Design the tinted cover that surrounds the light bar in a shuttle's side lamp. 300 a year are needed.

Datum: 0.5 mm inside the tip of the lamp opening's round end, at half its height; u runs along the lamp, v up.

- The opening in the surrounding bezel is 99 mm high. It starts as a half circle at u = −0.5 and ends in a slant, at about u = 444 at the top and 476 at the bottom.
- The light bar is a separate piece, 42 mm high with round ends, from u = 24 to 428, centred at v = 0. It lies flush in the cover.
- The body's surface falls back 51 mm by u = 238 and 184 mm by u = 476.
- Adhesive from the cage reaches 9 mm behind the upper and lower edges. An LED strip 62 mm high is stuck behind the bar and the cover.
- It faces sun, rain, stones and washing.

Stones and washing call for a tough transparent plastic, so I take polycarbonate, 4 mm thick. Bare, it would yellow in the sun and scratch in washing, so its outside gets a UV-blocking hard coat. The surface is one gentle sweep without ribs or clips, which suits vacuum-forming on a single mould. A router then cuts the outline and the slot. The hard coat comes last, since forming or cutting could crack it. The back is masked meanwhile, because adhesive holds poorly on such a coat.

The cover is 98 mm high and 476 mm long, 0.5 mm smaller all round than the bezel's opening. Its round end has a radius of 49 mm. The slanted end has corners of 8 mm.

The slot is 43 mm high and 405 mm long, again 0.5 mm clear of the light bar. Above and below it remain bands of 27.5 mm. Of these, the adhesive takes 9 mm at the outer edge and the LED strip about 10 mm beside the slot, so the two never meet. With both edges bonded, no screw shows through the clear material. But the sun would shine through it onto the adhesive, and loosen it in time. Before bonding, the back is therefore coated with the adhesive's black primer, in a grade for polycarbonate, as the solvents in others can craze it. The primer lies above v = 37 and below v = −37: 12 mm at each edge, which covers the adhesive and stays 6 mm clear of the LED strip. Through the cover it shows as a black border. Hard coat and primer are thin films, so the model names them only in a comment.

CAD program (build123d, mm):

```python
"""Side lens A, drawn where it sits on the shuttle's body, here called the capsule.

The brief's u = 0 is x = 1068 and its v = 0 is z = 1152; y points out of the body.
"""

import math
from functools import cache
from build123d import *

NOSE_X, NOSE_Z, NOSE_R = 1898, 540, 2070  # foremost point of the capsule, its height, and the radius of the end's profile
HALF_W, WAIST_Z, SIDE_R = 897, 1140, 4450  # the same for the side
ROOF_Z, SILL_Z, SILL_TUCK = 2178, 173, 25
SKIN = 4
BUTT = 0.4
SEAM_Y = 680
LAMP_Z = 1152
LENS_H, LENS_X, BAR_H, BAR_X = 98, (1068, 1512), 42, (1092, 1496)
SIDE_VIEW = Plane.XZ  # (x, z)
KEEP = Mode.INTERSECT


def steps(first, last, count):
    return [first + (last - first) * k / (count - 1) for k in range(count)]


def sin(degrees):
    return math.sin(math.radians(degrees))


def cos(degrees):
    return math.cos(math.radians(degrees))


def tan(degrees):
    return math.tan(math.radians(degrees))


def path(corners, closed=False):
    """Straights and tangent arcs through corners (u, v) or (u, v, radius)."""
    points, runs = [Vector(c[0], c[1]) for c in corners], []
    for k, (p, c) in enumerate(zip(points, corners)):
        if len(c) > 2 and c[2]:
            a, b = (points[k - 1] - p).normalized(), (points[(k + 1) % len(points)] - p).normalized()
            half = a.get_angle(b) / 2
            runs.append((p + a * (c[2] / tan(half)), p + (a + b).normalized() * (c[2] / sin(half) - c[2]), p + b * (c[2] / tan(half))))
        else:
            runs.append((p,))
    edges = []
    for run, after in zip(runs, runs[1:] + (runs[:1] if closed else [None])):
        if len(run) == 3:
            edges.append(Edge.make_three_point_arc(*run))
        if after and (after[0] - run[-1]).length > 1e-6:
            edges.append(Edge.make_line(run[-1], after[0]))
    return Wire(edges)


def shape(corners):
    """The face inside corners, looking up."""
    twice = sum(a[0] * b[1] - b[0] * a[1] for a, b in zip(corners, [*corners[1:], corners[0]]))
    return Face(path(list(corners)[:: 1 if twice > 0 else -1], closed=True))


def patch(u0, u1, v0, v1, r=0):
    return shape([(u0, v0, r), (u1, v0, r), (u1, v1, r), (u0, v1, r)])


def oval(u, v, w, h):
    return patch(u - w / 2, u + w / 2, v - h / 2, v + h / 2, min(w, h) / 2)


def level(x, y, z):
    """Under 1 inside the capsule, 1 on its skin."""
    length = max(NOSE_X - (z - NOSE_Z) ** 2 / (2 * NOSE_R), 100)
    width = max(HALF_W - (z - WAIST_Z) ** 2 / (2 * SIDE_R) - SILL_TUCK * math.exp(min((SILL_Z - z) / 90, 2)), 100)
    return ((x / length) ** 4 + (z / ROOF_Z) ** 22) ** 1.42 + (y / width) ** 2


def normal(p):
    x, y, z = p
    return Vector(level(x + 0.1, y, z) - level(x - 0.1, y, z), level(x, y + 0.1, z) - level(x, y - 0.1, z), level(x, y, z + 0.1) - level(x, y, z - 0.1)).normalized()


def on_skin(start, way, depth=0):
    """Where a line from inside comes within depth of the skin."""
    way = Vector(way).normalized()
    (x, y, z), (u, v, w), near, far = start, way, 0, 2400
    for _ in range(24):
        t = (near + far) / 2
        near, far = (t, far) if level(x + u * t, y + v * t, z + w * t) < 1 else (near, t)
    point = Vector(x, y, z) + way * t
    return point - way * (depth / normal(point).dot(way))


def layer(rows, outer, inner=None):
    """A loft through sections of the skin between two depths; without inner it is solid to the middle. A row is a flat fan of lines (start, way)."""
    sections = []
    for row in rows:
        order = list(range(len(row)))
        top = [on_skin(*line, outer) for line in row]
        under = [Vector(row[0][0]), Vector(row[-1][0])] if inner is None else [on_skin(*line, inner) for line in row]
        back = Edge.make_line(*under) if inner is None else Edge.make_spline(under, parameters=order)
        sections.append(Wire([Edge.make_spline(top, parameters=order), Edge.make_line(top[-1], under[-1]), back, Edge.make_line(under[0], top[0])]))
    return Solid.make_loft(sections)


@cache
def side_layer(outer, inner=None):
    return layer([[((900 * t, 0, 1000), (1.15 * t, cos(a), sin(a))) for t in steps(-1, 1, 35)] for a in steps(-53, 61, 39)], outer, inner)


def side_panel(outline, outer=0, inner=SKIN, back=SEAM_Y + BUTT):
    """The side inside an outline (x, z)."""
    with BuildPart() as part:
        extrude(SIDE_VIEW.offset(-back) * outline, amount=950 - back, dir=(0, 1, 0))
        add(side_layer(outer, inner), mode=KEEP)
    return part.part


def lamp_outline(height, start, end):
    return oval((start + end) / 2, LAMP_Z, end - start, height)


def side_lens_blank(grow=0):
    z0, z1, r = LAMP_Z - LENS_H / 2 - grow, LAMP_Z + LENS_H / 2 + grow, LENS_H / 2 + grow
    return shape([(LENS_X[0] - grow, z0, r), (LENS_X[1] + 32 + grow, z0, 8), (LENS_X[1] + grow, z1, 8), (LENS_X[0] - grow, z1, r)])


def side_lens_outline():
    return side_lens_blank() - lamp_outline(BAR_H + 1, BAR_X[0] - 0.5, BAR_X[1] + 0.5)


@cache
def make_side_lens_a():
    """Hard-coated outside after routing; the back is primed black above v = 37 and below v = -37."""
    return side_panel(side_lens_outline())


result = make_side_lens_a()
```
